- One half of the block that joins a tilting head to its base, split on the middle plane.
- Datum: tilt axis; x forward, y up, z sideways from the split.
- Base: 6 mm pin on the axis. Slot 20.9 mm to each side, from x −39.9 to 30.2 at the base's top, y 10; its ends stop the tilt at 8° forward and 32° back. Beside it stand round ears, radius 31.7, out to z 37.
- Head: neck floor at y 51.5 at radius 30, rising outward by 2°, with an opening 69.2 wide and 57.4 fore and aft. Ribs front and rear, from radius 40 to 57, must trap the block; their undersides fall outward by 2° and are 3.4 mm above the floor at radius 47.
- Detent below: 90° nose, 1.2 deep, six positions 8° apart.
- Other half: bosses for 2.2 mm screws at (±20, 41), faces 19 beyond the split, and (0, −15), face 5.5 beyond.
- A 5 mm finger turns on the split, radius 39.5 about (−18, 95).
- 2 N m held, 4 N m at release; 30,000 yearly.

The block passes through the neck's opening and must be trapped above it, between floor and ribs, as the head's halves close round it. A flange of radius 47 and 3.2 mm thick does that, with 0.1 mm free on each face.

ABS, injection moulded and hollow with 2.5 mm walls, carries the load: 4 N m at the 28.5 mm rim is 140 N, shared by both halves.

The tongue is 20.5 mm deep from the split, 0.4 mm clear of the slot. Its flat sides, 28.5 mm from the axis, meet the slot's ends at both limits, so the stops need no extra piece. Six V notches are moulded into its rim. Above it the shoulder widens to 34 mm and is cut round to clear the ears; its rear corner is cut back for the full lean.

Three screw tubes reach across the split to the other half's bosses, so short 2.2 mm screws suffice. The top is open, with a slot through the flange for the turning finger.

The part in build123d (millimetres):

```python
"""Right hinge block."""

import math
from build123d import *

WALL, THIN, DRAFT = 2.5, 2.0, 0.7
PLAY = 0.25  # running fit between mouldings
PILOT = 2.3
SMALL_PILOT, SMALL_CLEAR, SMALL_BOSS = 1.75, 2.6, 5.0  # for 2.2 tapping screws
TILT_LOW = -8
TILT_HIGH = 32
TILT_STEP = 8
EAR_R = 31.7
TONGUE_R, TONGUE_HALF, SHOULDER_HALF, SHOULDER_LOW, BLOCK_DRAFT, BLOCK_EDGE = 28.5, 20.5, 34, 25, 0.75, 0.8
BLOCK_SCREWS = [(-20, 41, SHOULDER_HALF), (20, 41, SHOULDER_HALF), (0, -15, TONGUE_HALF)]  # x, y, half width there
BLOCK_BOSS = 15  # the right half's screw tubes reach across to bosses of this height
PIN_D = 6
NOTCH_DEEP, NOTCH_ANGLE, NOTCH_ROOT = 1.2, 90, 0.5  # against the spring's 72 to 85 N they let go at 3 to 4 N m, and the head's moment is 2
HEAD_RISE = 180  # from the tilt axis to the head's middle
LOW_NECK_R = 60
LOW_NECK_Y = -131
NECK_CONE = 2
FLANGE_R, FLANGE_THICK = 47, 3.2  # of the hinge block
PUSHER_THICK = 5


def sin(angle):
    return math.sin(math.radians(angle))


def cos(angle):
    return math.cos(math.radians(angle))


def tan(angle):
    return math.tan(math.radians(angle))


def polar(start, reach, angle):
    return start[0] + reach * cos(angle), start[1] + reach * sin(angle)


NECK_FLOOR = LOW_NECK_Y + WALL


def rod(d, start, end, draft=DRAFT):
    """A round post or core pin of diameter d at start, which narrows toward end; a negative draft widens it."""
    start, run = Vector(start), Vector(end) - Vector(start)
    plane = Plane(start, z_dir=run)
    return Solid.make_cone(d / 2, d / 2 - run.length * tan(draft), run.length, plane) if draft else Solid.make_cylinder(d / 2, run.length, plane)


def post(d, at, z0, z1, draft=DRAFT):
    return rod(d, (*at, z0), (*at, z1), draft)


def slab(x0, x1, y0, y1, z0, z1, draft=DRAFT):
    """A block of that outline at z0, which narrows toward z1; a negative draft widens it."""
    lean = abs(z1 - z0) * tan(draft)
    (x0, x1), (y0, y1) = sorted((x0, x1)), sorted((y0, y1))
    ends = [[Vector(x, y, z) for x, y in ((x0 + k, y0 + k), (x1 - k, y0 + k), (x1 - k, y1 - k), (x0 + k, y1 - k))] for z, k in ((z0, 0), (z1, lean))]
    sides = [[ends[0][i - 1], ends[0][i], ends[1][i], ends[1][i - 1]] for i in range(4)]
    return Solid(Shell([Face(Wire.make_polygon(corners)) for corners in ends + sides])).fix()


def drawn(sketch, z0, z1, draft=DRAFT):
    """A sketch's outline at z0, drawn out to z1 with draft."""
    face, up = sketch.faces()[0], (0, 0, abs(z1 - z0))
    face = face if face.normal_at().Z > 0 else -face
    body = Solid.extrude_taper(face, up, draft) if draft else Solid.extrude(face, up)
    return Pos(0, 0, z0) * (body if body.center().Z * (z1 - z0) > 0 else body.mirror(Plane.XY))


def lead_in(d, at, z, way, size=0.4):
    """The chamfer at a bore's mouth; way is +1 if the bore runs up from it."""
    return post(d + 2 * size, at, z, z + way * (size + 0.3), 45)


def pilot(at, z0, z1, d=PILOT):
    """The cored hole for a tapping screw, which enters at z0."""
    return post(d, at, z0, z1, 0.5)


def notch(side):
    """One V notch at the bottom of the tongue."""
    ends, half = [], NOTCH_ROOT / 2
    for z in (0, TONGUE_HALF + 0.5):
        root, wide = TONGUE_R - NOTCH_DEEP - z * tan(BLOCK_DRAFT), half + 2 * tan(NOTCH_ANGLE / 2)
        ends.append(Wire.make_polygon([(x, y, side * z) for x, y in ((-half, -root), (half, -root), (wide, -root - 2), (-wide, -root - 2))]))
    return Solid.make_loft(ends, ruled=True)


def block_mouth(side):
    """The room in the block's shoulder, which is open to the head, and a way for the pusher's tip."""
    inner, floor = TONGUE_R - WALL, SHOULDER_LOW + WALL
    with BuildSketch() as room:
        Polygon((-inner, 60), (-inner, 32.5), (-19, floor), (inner, floor), (inner, 60), align=None)
    way = slab(-FLANGE_R - 1, 1 - inner, HEAD_RISE + NECK_FLOOR, 60, 0, side * (PUSHER_THICK / 2 + 2), 0.5)
    return drawn(room.sketch, 0, side * (SHOULDER_HALF - WALL), 0.5) + way - post(2 * (EAR_R + 3), (0, 0), 0, side * 40, -0.5)


def block_step(outline, side, half):
    """An outline drawn out from the joint face, with its outer edges rounded."""
    step = drawn(outline, 0, side * half, BLOCK_DRAFT)
    return step.fillet(BLOCK_EDGE, step.edges().group_by(Axis.Z)[-1 if side > 0 else 0])


side = 1

floor, inner = HEAD_RISE + NECK_FLOOR, TONGUE_R - WALL
rim = floor + (FLANGE_R - LOW_NECK_R / 2) * tan(NECK_CONE) + 0.1
with BuildSketch() as tongue:
    Circle(TONGUE_R)
    Rectangle(2 * TONGUE_R, floor + 1.5, align=(Align.CENTER, Align.MIN))
with BuildSketch() as shoulder:  # its rear corner is cut back to clear the base
    Polygon((-TONGUE_R, floor + 1.5), (-TONGUE_R, 31), (-20, SHOULDER_LOW), (TONGUE_R, SHOULDER_LOW), (TONGUE_R, floor + 1.5), align=None)
with BuildSketch() as hollow:
    Polygon((-inner, 60), (-inner, 0), *[polar((0, 0), inner - 1.6, a) for a in range(200, 341, 20)], (inner, 0), (inner, 60), align=None)
with BuildPart() as block:
    add(block_step(shoulder.sketch, side, SHOULDER_HALF))
    add(post(2 * EAR_R + 1, (0, 0), side * TONGUE_HALF, side * 40, -0.5), mode=Mode.SUBTRACT)
    add(block_step(tongue.sketch, side, TONGUE_HALF))
    add(rod(2 * FLANGE_R, (0, rim - 1, 0), (0, rim + 4, 0), 0) & slab(-60, 60, rim, rim + FLANGE_THICK, 0, side * 60, 0.5))
    add(drawn(hollow.sketch, 0, side * (TONGUE_HALF - WALL), 0.5), mode=Mode.SUBTRACT)
    add(block_mouth(side), mode=Mode.SUBTRACT)
    add([Rot(0, 0, -a) * notch(side) for a in range(TILT_LOW, TILT_HIGH + 1, TILT_STEP)], mode=Mode.SUBTRACT)
    add(post(PIN_D + 4.5, (0, 0), side * 0.2, side * (TONGUE_HALF - 1), -0.5))
    add([post(PIN_D + 0.15, (0, 0), side * TONGUE_HALF, 0, -0.5), lead_in(PIN_D + PLAY, (0, 0), side * TONGUE_HALF, -side)], mode=Mode.SUBTRACT)
    for *at, wall in BLOCK_SCREWS:
        joint = BLOCK_BOSS - wall
        if side > 0:
            add(post(7.4, at, joint, wall - 1, -0.5))
            add([post(4.6, at, joint + THIN, wall, -0.5), post(SMALL_CLEAR, at, joint, joint + THIN, 0)], mode=Mode.SUBTRACT)
        else:
            add(post(SMALL_BOSS, at, joint, 1 - wall, -0.5))
            add(pilot(at, joint, WALL - wall, SMALL_PILOT), mode=Mode.SUBTRACT)

result = block.part
```
